A switch card has no lid; the card above is its roof. This part covers the top of its front, lets cooling air in and carries a shielding gasket. Sizes in mm from the midline, front face and underside.

- The tray's front flange carries it. The outer surface starts 36.5 up and slopes back at 11°. M3 nuts wait 8.5 along the slope, at x 0, ±98 and ±172.5.
- Two bracket posts take M3 screws at x ±209, 26.5 along the slope. Their seats lie 2.5 below the outer surface.
- The tray's port wall closes the face out to x ±198. Beyond it the brackets do, and above 18 up they stand 1 back to leave room for this part.
- The next card's underside is 45.5 up. The gasket, 13 wide and 2.5 high, must be squeezed by 20 to 40% and pushes down on the part.
- Port cages below end 31.5 up. Sixteen stand side by side, each 19.15 wide, 24.5 apart about the midline.
- Two 3 mm lamps show at x -206, 24 and 28.5 up.
- Up to 32 l/s of air enters here.
- Width 432; 4,000 a year.

The slope is the only large area open to the air, so it becomes the grille. I punch about 800 hexagons, 2.8 mm across flats, with webs of about 1 mm in 1 mm galvanised steel. They open some 54 cm², and 32 l/s passes at about 6 m/s. A turret punch and brake make it without a large press tool.

The slope ends in a level strip 44 mm up, which leaves 1.5 mm under the next card and squeezes the gasket by 40%. The gasket also pushes this strip down. Two 4.2 mm holes, at x ±70.6, take 12 mm standoffs that land on the cages after 0.5 mm, so 20% of squeeze remains there. Behind the strip the edge turns down 20°.

At both ends the sheet folds down over the face and has two lamp holes on the left. Dimples 1.5 mm deep reach the bracket posts. The five front holes are countersunk.

The model, in build123d:

```python
"""Hood."""

from math import cos, radians, sin, tan
from build123d import *

T, R = 1, 1                                   # thickness and inside bend radius
M3_CLEAR = 3.4
CLINCH_D = 4.2
CSK_D = 5
CSK_HOLE = 3.6
HEX_AF, HEX_DX, HEX_DY = 2.8, 3.32, 3.84      # honeycomb vents
HALF, WALL_HALF, SEAM = 216, 198, 0.4
EAR_Y = (3, 52)
FACE_H, TOP, SLOPE = 36.5, 44, 11
CREST_Y = (TOP - FACE_H) / tan(radians(SLOPE))
ROOF = Plane((0, 0, FACE_H), (1, 0, 0), (0, -sin(radians(SLOPE)), cos(radians(SLOPE))))
HOOD_EDGE, LIP_Y, LIP_L, LIP_ANGLE = 3.5, 58, 9, 20
STEP_HALF, LIP_HALF, LIP_CHAMFER = 210, 206, 6
BUMP_X, BUMP_W, SLIT = -178, 18, 1.5
HOOD_SCREWS = [(x, 8.5) for x in (-172.5, -98, 0, 98, 172.5)]
DIMPLE_X, DIMPLE_Y, DIMPLE_D, DIMPLE_H = 209, 26.5, 6.5, 1.5
GASKET_Y = 45.5
LAMPS, LAMP_D = [(-206, 28.5), (-206, 24)], 3.2
HOOD_VENTS = [(i * HEX_DX, 34 - (j + i % 2 / 2) * HEX_DY) for i in range(-60, 61) for j in range(7)]
HOOD_VENTS = [p for p in HOOD_VENTS if p[1] > 14 or abs(p[0]) < 186 and all(abs(p[0] - x) > 7.5 for x, _ in HOOD_SCREWS)]
PORT_W = 18.65
PORT_PITCH = 24.5
PORT_X = [(i - 7.5) * PORT_PITCH for i in range(16)]
HOOD_STOPS = [(s * (PORT_X[10] + PORT_W / 2), GASKET_Y) for s in (-1, 1)]
PARTING = 18
HOOD_LINE = [(0, PARTING + SEAM), (0, FACE_H), (CREST_Y, TOP), (LIP_Y, TOP),
             (LIP_Y + LIP_L * cos(radians(LIP_ANGLE)), TOP - LIP_L * sin(radians(LIP_ANGLE)))]
DOWN = (Align.CENTER, Align.CENTER, Align.MAX)
AHEAD = (Align.CENTER, Align.MIN)
CUT = Mode.SUBTRACT


def both_sides(right):
    """An outline from its right half."""
    return right + [(-x, *rest) for x, *rest in reversed(right)]


def bent(line, t=T, r=R):
    """The section of a bent sheet, from its outside line."""
    a, b, c = (Vector(p) for p in line[:3])
    with BuildSketch() as section:
        with BuildLine():
            FilletPolyline(*line, radius=r + t)
            offset(amount=t, side=Side.LEFT if (b - a).cross(c - b).Z > 0 else Side.RIGHT)
        make_face()
    return section.sketch


def dimple(plane, places, d, h):
    """Cups pressed down into a sheet whose top is the plane, each with a screw hole."""
    for depth, mode in ((T, Mode.ADD), (0, CUT)):
        with Locations(*[plane.location * Pos(x, y, -depth) for x, y in places]):
            Cone(d / 2, d / 2 + h, h, align=DOWN, mode=mode)
    with Locations(*[plane.location * Pos(x, y) for x, y in places]):
        Hole(M3_CLEAR / 2, h + T)


def perforated(sheet, plane, places):
    """The sheet with honeycomb holes in the panel whose top is the plane."""
    hexagon = RegularPolygon(HEX_AF / 2, 6, major_radius=False).wire()
    faces = list(sheet.faces())
    for level in (plane, plane.offset(-T)):
        skin = max((f for f in faces if f.is_coplanar(level) or f.is_coplanar(level.reverse())), key=lambda f: f.area)
        faces.remove(skin)
        faces.append(Face(skin.outer_wire(), skin.inner_wires() + [level.location * Pos(p) * hexagon for p in places]))
    walls = Shell.extrude(hexagon, (0, 0, -T)).faces()
    return Solid(Shell(faces + [plane.location * Pos(p) * wall for p in places for wall in walls]))


HOOD_PLAN = both_sides([(HALF, 0), (HALF, EAR_Y[1]), (STEP_HALF, EAR_Y[1]), (STEP_HALF, LIP_Y - 1), (LIP_HALF, LIP_Y - 1),
                        (LIP_HALF, HOOD_LINE[-1][0] - LIP_CHAMFER), (LIP_HALF - LIP_CHAMFER, HOOD_LINE[-1][0])])

with BuildPart() as hood:
    with BuildSketch(Plane.YZ):
        add(bent(HOOD_LINE))
    extrude(amount=HALF, both=True)
    with BuildSketch():
        Polygon(*HOOD_PLAN, align=None)
        with Locations((BUMP_X, LIP_Y - 1)):
            Rectangle(BUMP_W + 2 * SLIT, 2 * LIP_L, align=AHEAD, mode=CUT)
    extrude(amount=TOP, mode=Mode.INTERSECT)
    with Locations((BUMP_X, LIP_Y - 1, TOP)):
        Box(BUMP_W, LIP_L + 1, T, align=(*AHEAD, Align.MAX))
    with Locations(ROOF), Locations((0, HOOD_EDGE)):
        Box(2 * (WALL_HALF + SEAM), FACE_H, 2 * FACE_H, align=(Align.CENTER, Align.MAX, Align.CENTER), mode=CUT)
    dimple(ROOF, both_sides([(DIMPLE_X, DIMPLE_Y)]), DIMPLE_D, DIMPLE_H)
    with Locations(ROOF), Locations(*HOOD_SCREWS):
        CounterSinkHole(CSK_HOLE / 2, CSK_D / 2, T, 90)
    with Locations(Plane.XZ), Locations(*LAMPS):
        Hole(LAMP_D / 2, T)
    with Locations(Plane.XY.offset(TOP)), Locations(*HOOD_STOPS):
        Hole(CLINCH_D / 2, T)

result = perforated(hood.part, ROOF, HOOD_VENTS)
```
